- Two cable looms, one for power and one for data, climb between the rear posts of a robot's frame. This part holds them part of the way up and keeps the posts at their spacing.
- Posts: 20 × 20 mm slotted extrusions, 200 mm between centres, so 180 mm between their facing sides. The slots in those sides take M4 slot nuts at any height.
- Datum: the middle of the line between the post centres. The looms rise 52 mm either side of it, on that line, each in a rubber grommet for a 40 mm hole.
- Load: allow 15 N from each loom in a 3 g knock.
- Room: 33 mm ahead of the posts' line, where a network lead passes upright, and 45 mm behind it.
- Dry, inside covers.
- 100 needed each year.

Butted against the posts' facing sides, the shelf sets their spacing, so it is a U that fits between them: a flat web 180 mm wide with both ends bent up 44 mm. Each end takes two M4 screws, 15 mm apart, into slot nuts. One screw would let the shelf swivel.

I use 3 mm aluminium sheet, laser-cut, bent twice and anodised. The web is 56 mm deep, which leaves 8 mm of metal before and behind each 40 mm hole. That is the weakest section: 15 N at 38 mm from the post gives 570 N mm over 24 mm³, or 24 MPa. The depth stays 5 mm inside the room ahead and 17 mm behind.

The upturned ends leave the underside flat, so the looms meet nothing but their grommets.

The part in CadQuery (millimetres):

```python
"""Loom shelf. Ties the rear posts together, and carries the two looms half way up."""

import cadquery as cq

GROMMET_HOLE = 40
WAIST_PORTS = {"power": (-52, 62), "data": (52, 62)}
POST = 20
POST_AT = (100, 62)
TRAY_T = 3
SHELF_W = 56
SHELF_H = 44
SHELF_SCREWS = (20, 35)
CLEAR = {3: 3.4, 4: 4.5, 5: 5.5, 6: 6.6, 10: 11}

SHELF_L = 2 * POST_AT[0] - POST
SHELF_PORTS = [(x, y - POST_AT[1]) for x, y in WAIST_PORTS.values()]
SHELF_HOLES = [(0, z) for z in SHELF_SCREWS]

# The sheet's bends have an inner radius of its thickness
inside = (
    cq.Workplane("XY", origin=(0, 0, TRAY_T))
    .box(SHELF_L - 2 * TRAY_T, SHELF_W, SHELF_H, centered=(True, True, False))
    .edges("|Y and <Z")
    .fillet(TRAY_T)
)
ports = cq.Workplane("XY").pushPoints(SHELF_PORTS).circle(GROMMET_HOLE / 2).extrude(TRAY_T)
screws = cq.Workplane("YZ").pushPoints(SHELF_HOLES).circle(CLEAR[4] / 2).extrude(POST_AT[0], both=True)

shelf = (
    cq.Workplane("XY")
    .box(SHELF_L, SHELF_W, SHELF_H, centered=(True, True, False))
    .edges("|Y and <Z")
    .fillet(2 * TRAY_T)
    .cut(inside)
    .cut(ports)
    .cut(screws)
)

result = shelf
```
